A sealed battery in a pool robot needs a floor that closes its case, carries twelve cells and bolts to the hull. With the floor's upper face and its middle as datum, the case is 146 × 56 mm inside, has a 3 mm O-ring in a 2.4 mm groove along a line of 153.6 × 63.6 mm, and offers threads for 3.5 mm screws at x = ±22 and ±66, y = ±37.5, and at (±82.5, 0); hull posts for 4.2 mm screws stand below at (±90, -30) and (±90, 20). The cell pack rests on two 6 mm posts with 2.3 mm holes at (±45.4, 0) and on rails 3 mm up, at y = ±19 to ±25. Water at 3 m depth presses from outside, a failing cell must not spread fire, and 40,000 are made a year.

The floor has to stay flat under an O-ring and must not feed a fire, so it is injection moulded in flame-retardant PC-ABS.

The plate is 4 mm thick. At 3 m depth, 30 kPa over the 63.6 mm between the seals gives about 6 MPa, and about twice that at the edge of the vent's hole. Its upper face is plain under the ring, because the groove is in the case; the 3 mm cord is squeezed by a fifth.

A rim 10 mm high and 2.2 mm thick stands just inside the case with 0.4 mm of play a side. It locates the case and stiffens the plate beside the seal. The two end screws matter too: without them, each short side would be held only at its corners, 75 mm apart.

Two ledges 3 mm high carry the pack's rails, and two 2.1 mm pegs enter its posts, so the pack sits in place while its adhesive sets. Four ears outside the seal take the hull screws, so none of them pierces the dry room.

Flame-retardant plastic alone doesn't meet the fire need. A failing 4.8 Ah cell gives off some 7 litres of gas into less than half a litre of free room. Shut in, that makes over 10 bar, and even an unpierced plate breaks near 3 bar, at 57 MPa. So the floor has a 15 mm hole at (22.7, 0), under the gap between four cells, for a bought relief vent. The vent is bonded in from below and ends flush inside; its flange lies under the floor, where the water presses it on. It keeps out 30 kPa of water and opens outward by 1 bar, where the plate bears 19 MPa, and about 38 MPa at the hole's edge. Its throat is at least 10 mm wide: at 1 bar that passes some 15 litres a second, and the cell takes a second or so to blow off its 7.

The vent keeps the battery from bursting. Whether its hot gas lights the hull below, or a second cell follows the first, stays open until one cell has been made to fail in a closed battery, in a robot out of the water.

The model, in CadQuery:

```python
"""Battery base."""

import math
import cadquery as cq

SIDES = (1, -1)  # left, right
DRAFT, FINE = 1.0, 0.55  # the fine draft is for seats, bores and deep ribs
PILOT = {2.9: 2.3, 3.5: 2.8, 4.2: 3.3}  # core holes for the thread-forming screws
CLEAR = {2.9: 3.2, 3.5: 3.9, 4.2: 4.6}
CELL_PITCH = 22.7
BATTERY_ROOM = (146, 56, 93)
BATTERY_BASE = 4
HOLDER_FOOT = 4.5
BATTERY_ENDS = [(s * 82.5, 0) for s in SIDES]
BATTERY_SCREWS = [(x, s * 37.5) for x in (-66, -22, 22, 66) for s in SIDES] + BATTERY_ENDS
BATTERY_FEET = [(x, y) for x in (-90, 90) for y in (-30, 20)]
GUARD_HOLES = [(-2 * CELL_PITCH, 0), (2 * CELL_PITCH, 0)]
VENT_D, VENT_AT = 15, (CELL_PITCH, 0)  # for the relief vent, bonded in from below and flush inside; it opens by 1 bar


def rounded(w, l, r):
    return cq.Sketch().rect(w, l).vertices().fillet(r)


def make_battery_base():
    """Its rim locates the case and keeps the plate flat under the O-ring; the cell pack is bonded to its two ledges."""
    w, l, _ = BATTERY_ROOM

    # The plate with its feet and end lugs narrows downward: drawn upward, then mirrored
    plate = (
        cq.Workplane("XY")
        .placeSketch(rounded(w + 18, l + 28, 12))
        .extrude(BATTERY_BASE, taper=DRAFT)
        .pushPoints([(x - math.copysign(5, x), y) for x, y in BATTERY_FEET])
        .placeSketch(rounded(22, 12, 4))
        .extrude(BATTERY_BASE, taper=DRAFT)
        .pushPoints(BATTERY_ENDS)
        .circle(11 / 2)
        .extrude(BATTERY_BASE, taper=DRAFT)
        .mirror("XY")
    )

    # Rim
    room = cq.Workplane("XY").placeSketch(rounded(w - 5.2, l - 5.2, 3.4)).extrude(10, taper=-DRAFT)
    rim = cq.Workplane("XY").placeSketch(rounded(w - 0.8, l - 0.8, 5.6)).extrude(10, taper=DRAFT).cut(room)

    # Ledges and guard pegs
    ledges = (
        cq.Workplane("XY")
        .pushPoints([(0, s * (CELL_PITCH - 1.8)) for s in SIDES])
        .rect(5.5 * CELL_PITCH, 2.8)
        .extrude(HOLDER_FOOT - 1.5, taper=DRAFT)
    )
    pegs = (
        cq.Workplane("XY")
        .pushPoints(GUARD_HOLES)
        .circle((PILOT[2.9] - 0.2) / 2)
        .extrude(4, taper=FINE)
    )

    # Screw holes and vent, widest at the underside
    holes = (
        cq.Workplane("XY", origin=(0, 0, -BATTERY_BASE))
        .pushPoints(BATTERY_SCREWS)
        .circle(CLEAR[3.5] / 2)
        .extrude(BATTERY_BASE, taper=DRAFT)
        .pushPoints(BATTERY_FEET)
        .circle(CLEAR[4.2] / 2)
        .extrude(BATTERY_BASE, taper=DRAFT)
        .pushPoints([VENT_AT])
        .circle(VENT_D / 2)
        .extrude(BATTERY_BASE, taper=FINE)
    )

    return plate.union(rim).union(ledges).union(pegs).cut(holes)


result = make_battery_base()
```
